- Task: keep dust and oil mist out of a cast box that covers a circuit board in a robot's base.
- One side meets a flat steel plate, 3 mm thick.
- The other meets the box's milled flange: 168 x 184 mm outside with 14 mm corners, round an opening of about 133 x 157 mm.
- Twelve M4 screws pull the box down. From the centre they stand at (±78.5, ±78), (±78.5, ±26) and (±26, ±87.5) mm.
- The box may stand 1 to 3 mm off the plate.
- Still air, up to about 50 °C; the box is opened only for repair.
- 600 a year.

Oil mist rules out natural rubber, so the gasket is NBR. It is flat and of one thickness, and a steel-rule die cuts outline, window and holes in one stroke.

I take 2 mm sheet and let the screws close the joint to 1.6 mm. A squeeze of 20% takes up small errors in the flange and the thin plate without bending the plate between screws, which are at most 54 mm apart.

The outline follows the flange. The window is 132 x 156 mm, so the rubber covers the full width of the flange at its inner edge.

The screw holes, 4.5 mm, lie near the outside. At least 7 mm of unbroken rubber remains between each hole and the window, so oil that creeps in along a screw still has to pass the seal.

The part in build123d (millimetres):

```python
"""Board box gasket."""

import math
from collections import namedtuple
from build123d import *

STOCK = 4  # left on cast faces that are machined
LEAD = 1  # lead-in chamfer
POINTED = 25  # larger drills leave a flat floor
PITCH = {3: 0.5, 4: 0.7, 5: 0.8, 6: 1, 8: 1.25, 10: 1.5, 12: 1.75, 14: 1.5, 16: 2, 18: 1.5, 22: 1.5, 36: 2, 95: 2}
CLEAR = {3: 3.4, 4: 4.5, 6: 6.6, 8: 9, 10: 11, 12: 13.5, 16: 17.5}
TAP_DRILL = {3: 2.5, 4: 3.3, 5: 4.2, 6: 5, 8: 6.8, 10: 8.5, 12: 10.2, 14: 12.5, 16: 14, 18: 16.5, 22: 20.5, 36: 34}
GROOVE_WIDE = 4
GROOVE_DEEP = 2.4
Land = namedtuple("Land", "at inner outer stock", defaults=[STOCK])  # a machined ring face
Pad = namedtuple("Pad", "at length width stock", defaults=[STOCK])  # a machined flat
Bore = namedtuple("Bore", "at radius depth cored lead", defaults=[0, LEAD])  # from its mouth inward; cored: the radius before
Groove = namedtuple("Groove", "at radius")  # in a face, for an O-ring
Recess = namedtuple("Recess", "at radius depth")  # in a bore's wall, from its near flank inward


def four(x, y):
    return [(x, y), (-x, y), (-x, -y), (x, -y)]


def outline(corners, at=Plane.XY):
    """A sketch through corners (u, v) or (u, v, radius)."""
    points, bends = [Vector(*c[:2]) for c in corners], []
    for k, here in enumerate(points):
        back, ahead = points[k - 1] - here, points[(k + 1) % len(points)] - here
        if len(corners[k]) < 3 or not corners[k][2]:
            bends.append([here])
            continue
        half = math.radians(back.get_angle(ahead)) / 2
        run = min(corners[k][2] / math.tan(half), 0.48 * back.length, 0.48 * ahead.length)
        back, ahead = back.normalized(), ahead.normalized()
        bends.append([here + back * run, here + (back + ahead).normalized() * run * math.tan(half) * (1 / math.sin(half) - 1), here + ahead * run])
    edges = []
    for bend, following in zip(bends, bends[1:] + bends[:1]):
        edges += [Edge.make_three_point_arc(*bend)] if len(bend) == 3 else []
        edges.append(Edge.make_line(bend[-1], following[0]))
    return at * Face(Wire(edges))


def oblong(length, width, radius=0, x=0, y=0):
    return [(x + u, y + v, radius) for u, v in four(length / 2, width / 2)]


def drilled(holes):
    """Diameter and depth of the drill that goes first."""
    if "tap" in holes.kind:
        return TAP_DRILL[holes.d], holes.depth + (3 * PITCH[holes.d] if holes.kind == "tap" else 1)
    return (holes.d - 0.3, holes.depth + 2) if holes.kind == "ream" else (holes.d, holes.depth + (holes.kind == "drill"))


def cutters(cut):
    """The solids that one machined feature takes away."""
    if isinstance(cut, Pad):
        return [Solid.extrude(outline(oblong(cut.length, cut.width), cut.at), cut.at.z_dir * (cut.stock + 1))]
    if isinstance(cut, Land):
        profile = [(cut.inner, 0), (cut.outer, 0), (cut.outer, cut.stock + 1), (cut.inner, cut.stock + 1)]
    elif isinstance(cut, Groove):
        profile = oblong(GROOVE_WIDE, 2 * GROOVE_DEEP, x=cut.radius)
    elif isinstance(cut, Recess):
        profile = [(0, -cut.depth), (cut.radius, -cut.depth), (cut.radius, 0), (0, 0)]
    elif isinstance(cut, Bore):
        mouth = [(cut.radius, -cut.lead), (cut.radius + cut.lead, 0)] if cut.lead else []
        profile = [(0, -cut.depth), (cut.radius, -cut.depth), *mouth, (cut.radius + cut.lead, 1), (0, 1)]
    elif cut.kind == "spot":
        profile = [(0, -cut.depth), (cut.d / 2, -cut.depth), (cut.d / 2, 2), (0, 2)]
    else:
        d, deep = drilled(cut)
        wall = [(d / 2, -cut.depth), (cut.d / 2, -cut.depth)] if d != cut.d else []
        profile = [(0, -deep - d / 2 * math.tan(math.radians(31 if cut.kind == "jig" else 20 * (d <= POINTED)))), (d / 2, -deep), *wall, (cut.d / 2, 2), (0, 2)]
    tool = Solid.revolve(outline(profile, Plane.XZ), 360, Axis.Z)
    return [tool.moved(cut.at.location * Pos(*spot)) for spot in getattr(cut, "spots", [(0, 0)])]


def machine(cuts):
    """Cuts the features in their order; those that lie apart are cut together."""
    tools = []
    for cut in cuts.values():
        for tool in cutters(cut):
            box = tool.bounding_box(optimal=False)
            tools.append((tool, box, max((rank + 1 for _, other, rank in tools if box.overlaps(other)), default=0)))
    for k in sorted({rank for *_, rank in tools}):
        add([tool for tool, _, rank in tools if rank == k], mode=Mode.SUBTRACT, clean=False)


BOX_ROOM = (132, 156, 5)
BOX_FLANGE = (168, 184, 14)
BOX_SCREWS = four(78.5, 78) + four(78.5, 26) + four(26, 87.5)
GASKET_THICK = 2
corners = oblong(*BOX_FLANGE)
thick = GASKET_THICK
cuts = {}
holes = [(BOX_SCREWS, CLEAR[4])]
windows = [oblong(*BOX_ROOM)]

with BuildPart() as part:
    with BuildSketch():
        add(outline(corners))
        for window in windows:
            add(outline(window), mode=Mode.SUBTRACT)
        for spots, d in holes:
            with Locations(*spots):
                Circle(d / 2, mode=Mode.SUBTRACT)
    extrude(amount=thick, dir=(0, 0, 1))
    machine(cuts)

result = part.part
```
